Sixty times a year we need the pin that couples an air cylinder to the tail of a balanced lifting arm. The cylinder's rod eye has a 30 mm bore and is 37 mm wide. It sits midway between two steel plates, each 15 mm thick with a reamed 30 mm hole, whose inner faces are 50 mm apart.

The pull reaches 8 kN if unregulated air of 7 bar gets through, and the eye swings through up to 72° at every lift, thousands of times a month. The pin must not creep out sideways, yet a fitter has to be able to draw it when the cylinder is changed. The hall is dry and dusty.

The rod eye sets the diameter at 30 mm. Taking the whole 8 kN at mid-span and supports at the plates' centres, 65 mm apart, the bending moment is 8,000 x 65 / 4 = 130 N m, or 49 MPa. Strength is ample, then; I choose 42CrMo4 for its wear under the swinging eye.

The pin is turned from bar, 0.03 mm under the bore so that it slides in by hand. A head of 48 mm diameter and 10 mm thickness stops it on one side. The shank is 80 mm long, exactly the width over both plates. Its far end is tapped M16, 23 mm deep, for a bolt and washer that keep it in. One bolt out, and the pin can be drawn. With a shank no shorter than the plates are wide, though, nothing would surely keep a pin with a plain round head from turning with its bolt, which could then be neither tightened nor undone reliably. So the head has two milled flats, 41 mm apart, for a spanner. The bolt goes in with medium thread locker, because the swinging eye drags the pin to and fro and could work it loose. The pin is blackened, since paint would not survive the fit.

The model, in OpenSCAD:

```openscad
// Tail pin.

$fn = 96;

cheek_t = 15;
upper_tube = 50;
cap_t = 10;
tail_pin_d = 30;
tail_head_d = 48;
tail_flats = 41;  // across the head, for a spanner
tail_bolt_m = 16;
tail_out = upper_tube / 2 + cheek_t;
running = 0.03;
pitch = 2;
eps = 0.01;

// Finished to d over depth; the drill of the core goes spare further and leaves its point.
module blind(d, depth, core, spare) {
    rotate_extrude()
        polygon([
            [0, eps],
            [d / 2, eps],
            [d / 2, -depth],
            [core / 2, -depth],
            [core / 2, -depth - spare],
            [0, -depth - spare - 0.3 * core]
        ]);
}

module tap(m, depth) {
    blind(m, depth, m - pitch, 3 * pitch);
}

module tail_pin() {
    r = (tail_pin_d - running) / 2;
    rim = tail_head_d / 2;

    intersection() {
        difference() {
            rotate_extrude()
                polygon([
                    [0, -2 * tail_out],
                    [r - 1, -2 * tail_out],
                    [r, 1 - 2 * tail_out],
                    [r, 0],
                    [rim, 0],
                    [rim, cap_t - 1.5],
                    [rim - 1.5, cap_t],
                    [0, cap_t]
                ]);
            translate([0, 0, -2 * tail_out])
                rotate([180, 0, 0])
                    tap(tail_bolt_m, 23);
        }
        // leaves two flats on the head, and clears the shank
        cube([2 * tail_head_d, tail_flats, 6 * tail_out], center = true);
    }
}

tail_pin();
```
